Each hinge line of a space tug's solar wing must lock without play once it has opened. A spring pushes a pin sideways out of one hinge half into this seat in the other.

1. The seat sits in a 6.00 mm bore, in aluminium 7 mm thick at the folds and 9.7 mm at the root, with its mouth flush with the face where the pin arrives.
2. The pin runs in a 4 mm bore at the folds and a 6 mm bore at the root, and its nose enters up to 4 mm deep. The nose is hard, and will be ground to match the seat.
3. With the pin home, the spring pushes with only 1.5 to 3.5 N, yet the pin must take up all play and must not creep back under vibration.
4. For refolding on the ground, a probe from the far side must be able to push the pin out.
5. Nothing may come loose in vacuum between hot and cold.
6. 60 a year.

With so little spring force, a plain hole would need clearance and the hinge would rattle. A slim taper wedges instead. I choose 1 in 10 on the diameter, or 2.9 degrees a side: friction above 0.05 holds it, so the pin locks itself, while a probe can still push it out.

The mouth is 3.95 mm, just under the 4 mm bore at the folds, and the seat narrows to 3.45 mm at the far end. The bush is 5 mm long, so a nose 4 mm deep never reaches the end, and the open end lets the probe in. It also fits the thinner of the two hinge parts.

Aluminium would dent under a wedging steel nose, so the bush is stainless steel 420, turned from bar, hardened, and ground inside and out. The outside is 6.02 mm for a press fit in the 6.00 mm bore, with 0.3 mm chamfers to start it. At the mouth, inside the chamfer, the wall is still 0.7 mm thick.

CAD program (FreeCAD, mm):

```python
"""Latch bush. A latch's taper locks itself in it and wedges the hinge against its stop."""

import FreeCAD as App
import Part
from FreeCAD import Vector

LATCH_BUSH_D, LATCH_BUSH_L, LATCH_MOUTH, LATCH_TAPER = 6, 5, 3.95, 1 / 10


def section(*points):
    """Half section of a turned piece from (radius, z) or (radius, z, chamfer)."""
    outline = []
    for before, point, after in zip(points[-1:] + points[:-1], points, points[1:] + points[:1]):
        at = Vector(point[0], 0, point[1])
        if len(point) > 2:
            for other in (before, after):
                outline.append(at + (Vector(other[0], 0, other[1]) - at).normalize() * point[2])
        else:
            outline.append(at)
    return Part.Face(Part.makePolygon(outline + outline[:1]))


def taper(depth):
    """Radius of a latch's seat at a depth behind its mouth."""
    return (LATCH_MOUTH - depth * LATCH_TAPER) / 2


outside = LATCH_BUSH_D / 2 + 0.01
bush = section(
    (taper(0), 0), (outside, 0, 0.3), (outside, LATCH_BUSH_L, 0.3), (taper(LATCH_BUSH_L), LATCH_BUSH_L)
).revolve(Vector(0, 0, 0), Vector(0, 0, 1), 360)

result = bush
Part.show(result)
```
